An 8.5 kg battery in a mobile robot rests on 8 mm foam strips over a steel floor plate, with straps holding it down; two stops under it must keep it from sliding forward or back. The battery measures 130 mm fore and aft, and from its middle the plate has M5 threads 35 mm to the front and 35 mm to the rear for each stop, in a free strip 26 mm wide between an opening and the foam. A hard stop reaches 1 g, or about 42 N on each stop in either direction, spills may reach the plate, and 6,000 stops are needed a year.

One channel that runs under the battery and turns up at both ends holds it in both directions. I cut it from 3.04 mm S235, bend it twice and powder coat it.

The inner faces stand 131 mm apart, which leaves 0.5 mm at each end of the battery. The ends rise 30 mm from the plate; the battery starts at 8 mm, so they overlap it by 22 mm. At 20 mm wide the channel fits the free strip. Two 5.5 mm holes, 70 mm apart, meet the threads. A button head on the channel's floor reaches 5.8 mm, still under the battery.

With 42 N in the middle of the overlap, the bend sees 42 × 16 ÷ (20 × 3.04² ÷ 6) = 22 MPa, against a yield of 235.

The model, in OpenSCAD:

```openscad
// Battery stop.

$fn = 96;

PLATE = 3.04;
BATTERY = [215, 130, 182];
STOP_W = 20;
STOP_H = 30;
STOP_BOLT = 35;
SIDES = [1, -1];
CLEAR_M5 = 5.5;  // ISO 273, medium
eps = 0.01;

bend = 1.25 * PLATE;  // inside radius
half = BATTERY[1] / 2 + 0.5 - bend;  // half the length of the flat

// A U outline from z up to top, with bottom corners of radius r about the ends of the flat.
module u_outline(r, z, top) {
    hull() {
        for (s = SIDES)
            translate([s * half, z + r]) circle(r);
        translate([-half - r, z + r]) square([2 * (half + r), top - z - r]);
    }
}

module section() {
    difference() {
        u_outline(bend + PLATE, 0, STOP_H);
        u_outline(bend, PLATE, STOP_H + eps);
    }
}

module sheet_holes(points, d, z) {
    for (p = points)
        translate([p[0], p[1], z - 1]) cylinder(d = d, h = 8);
}

difference() {
    rotate([90, 0, 90])
        linear_extrude(STOP_W, center = true) section();
    sheet_holes([for (s = SIDES) [0, s * STOP_BOLT]], CLEAR_M5, 0);
}
```
